The rotating base of an upright tube, which turns a sampling arm. A lift screw passes through its middle.

Heights in mm from the lower bearing's underside:
- Two 6805 bearings (25 x 37 x 7, inner ring 28.8 outside) at 0 and 28, with a spacer between their inner rings. An M22 x 1 nut, 5.5 high, clamps them from below.
- Tube: 24 flutes along its outside, foot at 15, ground to 18.67 across over 42.5 mm, bore 13.6. A 3 x 5 mm pin at 21 locks it.
- A flag and then a toothed pulley, bore 25, stack up from 37.5. Both need an angular hold; the pulley has an M4 set screw.
- A collar stands on the top, at 56.5.
- Parts up to 13.2 across pass through from below.
- Moment from the arm: 4 N m. Acid drips run down inside.
- 300 a year.

Acid inside and ground-fit bearings outside suggest stainless steel; 303 turns well, but its sulphides make it the weakest of the common austenitic grades in acid. The hub must be of 316L instead, at the same sizes, before it is made; it turns more slowly, which 300 a year can bear. Both journals are cut in one chucking, and the tube's socket is then bored while the hub is held on them, so the tube runs true.

The journal is 24.99 across. A flange of 28.8, the size of the bearing's inner ring, is 2.5 thick: the nut clamps the bearings against it, and the flag rests on top. The 4 N m moment gives 4/0.028 = 143 N a bearing.

The socket is 18.7 across and 41.5 deep. With 0.03 mm of play over that length the tube can barely lean, and glue fills the flutes. Below it a 16 mm passage clears the 13.2 mm parts.

The pin's 2.98 hole lies between the bearings, so the spacer covers it and it can't work out. Above the flange a flat 1 mm deep takes the set screw and clocks the flag.

The part in CadQuery (millimetres):

```python
"""Hub. z = 0 is its lower end, 5.5 under the lower bearing's underside.

The constants named _Z, and HUB_TOP, are heights above the bench, where that underside is at 75."""

import cadquery as cq

BEARINGS = {"6805": (25, 28.8, 37, 7), "608": (8, 12.5, 22, 7), "684": (4, 5.6, 9, 4)}  # bore, inner ring, outside, width
LEAD_IN = 0.5
THREAD_RELIEF = 1.5
DOWEL_PRESS = 2.98
CLAMP_GAP = 0.3  # left open under what clamps a bearing ring, for the tolerance of the rings' widths
SLED_Z = 72
SPIGOT_H = 3 + CLAMP_GAP
HUB_BORE, HUB_RING, _, HUB_BEARING_W = BEARINGS["6805"]
SPACER_L = 21
HUB_THREAD = 22
HUB_NUT_H = 5.5
HUB_FLANGE_T = 2.5
LOWER_Z = SLED_Z - CLAMP_GAP + SPIGOT_H
UPPER_Z = LOWER_Z + HUB_BEARING_W + SPACER_L
HUB_Z, HUB_SHOULDER = LOWER_Z - HUB_NUT_H, HUB_NUT_H + 2 * CLAMP_GAP
FLAG_Z = UPPER_Z + HUB_BEARING_W + HUB_FLANGE_T
HUB_TOP, HUB_FLAT, HUB_PIN_Z, HUB_PASSAGE = 131.5, 1, 96, 16
SOCKET_D = 18.7
COLUMN_Z = 90
SOCKET_L = HUB_TOP - COLUMN_Z


def revolved(*points):
    """A half section (radius, z) revolved about Z."""
    return cq.Workplane("XZ").polyline(points).close().revolve(360, (0, 0, 0), (0, 1, 0))


def seat(d, depth, lead=LEAD_IN):
    """A bore under z = 0 with a lead-in."""
    return revolved((0, 0), (d / 2 + lead, 0), (d / 2, -lead), (d / 2, -depth), (0, -depth))


def hub_outside():
    thread, journal, ring, root = HUB_THREAD / 2, (HUB_BORE - 0.01) / 2, HUB_RING / 2, HUB_THREAD / 2 - 0.7
    shoulder, flange, top = HUB_SHOULDER, FLAG_Z - HUB_Z, HUB_TOP - HUB_Z
    return [(root, 0), (thread, 0.7), (thread, shoulder - THREAD_RELIEF), (root, shoulder - THREAD_RELIEF), (root, shoulder), (journal - LEAD_IN, shoulder), (journal, shoulder + LEAD_IN),
            (journal, flange - HUB_FLANGE_T), (ring, flange - HUB_FLANGE_T), (ring, flange), (journal - 0.01, flange), (journal - 0.01, top - LEAD_IN), (journal - LEAD_IN, top)]


top = HUB_TOP - HUB_Z
hub = revolved((HUB_PASSAGE / 2, 0), *hub_outside(), (HUB_PASSAGE / 2, top))
hub = hub.cut(seat(SOCKET_D, SOCKET_L, 0.3).translate((0, 0, top)))

# for the pulley's set screw and the flag
flat = (
    cq.Workplane("XY")
    .box(HUB_BORE, 2, top, centered=(True, False, False))
    .translate((0, HUB_BORE / 2 - HUB_FLAT, FLAG_Z - HUB_Z))
)
hub = hub.cut(flat)

pin_hole = (
    cq.Workplane("XZ", origin=(0, HUB_BORE / 2, HUB_PIN_Z - HUB_Z))
    .circle(DOWEL_PRESS / 2)
    .extrude(6)
)
hub = hub.cut(pin_hole)

result = hub
```
